The filter basket of a pool cleaner is lifted out by a folding handle. Folded, the handle lies level and points to the rear; for lifting it stands upright.

Dimensions from the pivot axis and the basket's middle:
- Pivot bosses end 119.3 mm out on each side. Pins with a 7 mm journal leave 3.8 mm between boss and pin head.
- The basket's rim and lip lie inside the swing; their farthest corner is 74 mm from the axis.
- Folded, the arms rest on stops whose tops are 8 mm below the axis. Upright, they lean on stops 8 mm in front of it.
- Free room when folded: 140 mm to each side, 110 mm to the rear, 15 mm above the axis.
- Load: 50 N in the middle of the grip, basket full and wet.
- Comfortable for a wet hand. 30,000 a year.

The handle is a U whose reach follows from the swing: the bar's inner face runs 76 mm from the axis and passes the lip's corner by 2 mm. A 14 mm bar then ends at 90 mm.

The stops fix the arms' height at 8 mm to each side of the axis, so arms and bar are 16 mm high. The arms are 3.2 mm thick and turn on the pins in 7.3 mm holes. A thin rib along the outside of each arm widens toward the corner and keeps it from spreading.

The bar is pocketed from both faces to an H, with 2.6 mm flanges and a 2.8 mm web, since a solid 14 × 16 mm bar would sink and cool slowly. Upright, 50 N over 239 mm gives 3 N m, and on about 407 mm³ that is 7 MPa. Polypropylene takes it and is indifferent to pool water. The part is injection moulded, parting in the middle of its height.

To be comfortable for a wet hand, the long edges of the bar's flanges have a 1 mm radius; square, they would be pressed into the fingers by the load. The rounding runs on round the corners and along the arms. It leaves each arm a flat about 1 mm wide to meet its stops, which the lift doesn't load.

CAD program (FreeCAD, mm):

```python
"""Basket handle. Built lying folded, about its pivot."""

import math
import FreeCAD as App
import Part
from FreeCAD import Vector

WALL = 3
DRAFT = 1
SLIGHT = 0.7  # draft of bores, ribs and long cores
TRAY_Z = 254
TOP_SEAL_GAP = 2.6
BASKET_TOP = TRAY_Z - TOP_SEAL_GAP - WALL
BASKET, BASKET_TAPER = (236, 140), 1.5
BAIL_Z, BAIL_REACH, BAIL_HALF, BAIL_BAR = 235.5, 90, 8, 14
PIVOT_JOURNAL = 7
SIDES = (1, -1)


def tan(degrees):
    return math.tan(math.radians(degrees))


def whole(half):
    """A symmetric outline from the corners of its right half."""
    return [*half, *((-x, *rest) for x, *rest in reversed(half))]


def outline(corners, z, inset=0):
    """A closed convex outline at height z through corners (x, y, radius), counterclockwise, moved inward by inset."""
    points = [Vector(c[0], c[1], z) for c in corners]
    bends = []
    for k, corner in enumerate(corners):
        come = (points[k] - points[k - 1]).normalize()
        go = (points[(k + 1) % len(points)] - points[k]).normalize()
        turn = come.getAngle(go)
        inward = (go - come).normalize()
        tip = points[k] + inward * (inset / math.cos(turn / 2))
        r = corner[2] - inset if len(corner) > 2 else 0
        reach = r * math.tan(turn / 2)
        bends.append((tip - come * reach, tip + inward * (r * (1 / math.cos(turn / 2) - 1)), tip + go * reach, r))
    edges = []
    for (a, b, c, r), following in zip(bends, bends[1:] + bends[:1]):
        if r:
            edges.append(Part.Arc(a, b, c).toShape())
        edges.append(Part.LineSegment(c, following[0]).toShape())
    return Part.Wire(edges)


def pad(corners, start, end, draft=DRAFT):
    """An outline extruded from start to end, narrowing by the draft."""
    return Part.makeLoft([outline(corners, start), outline(corners, end, abs(end - start) * tan(draft))], True, True)


def basket_half(z):
    """Half the basket's outer width and depth at a height."""
    lean = (BASKET_TOP - z) * tan(BASKET_TAPER)
    return BASKET[0] / 2 - lean, BASKET[1] / 2 - lean


arm = basket_half(BAIL_Z)[0] + 1.9
shape = whole([(arm, -BAIL_HALF - 2), (arm, BAIL_REACH - BAIL_BAR, 3)])
outer = whole([(arm + 3.2, -BAIL_HALF), (arm + 3.2, BAIL_REACH, 10.5)])
pocket = whole([(arm + 0.3, BAIL_REACH - BAIL_BAR + 2.6, 0.8), (arm + 0.3, BAIL_REACH - 2.6, 7.5)])  # leaves the bar an H section
ribs = whole([(arm + 2, 7), (arm + 11, BAIL_REACH - 18, 12), (arm + 1, BAIL_REACH - 0.5, 8)])

solids = [pad(section, 0, way * high, SLIGHT) for section, high in ((outer, BAIL_HALF), (ribs, 1.4)) for way in SIDES]
bail = solids[0].fuse(solids[1:])

pivot = Part.makeCylinder((PIVOT_JOURNAL + 0.3) / 2, 260, Vector(-130, 0, 0), Vector(1, 0, 0))
bail = bail.cut([pad(shape, 0, way * (BAIL_HALF + 1), -SLIGHT) for way in SIDES] + [pivot])
bail = bail.cut([pad(pocket, way * (BAIL_HALF + 1), way * 1.4) for way in SIDES])

# the flanges' long edges, rounded for the fingers; the rounding runs on along the arms
bail = bail.makeFillet(1, [e for e in bail.Edges if e.Length > 200 and abs(e.CenterOfMass.z) > BAIL_HALF - 0.1])

result = bail
Part.show(result)
```
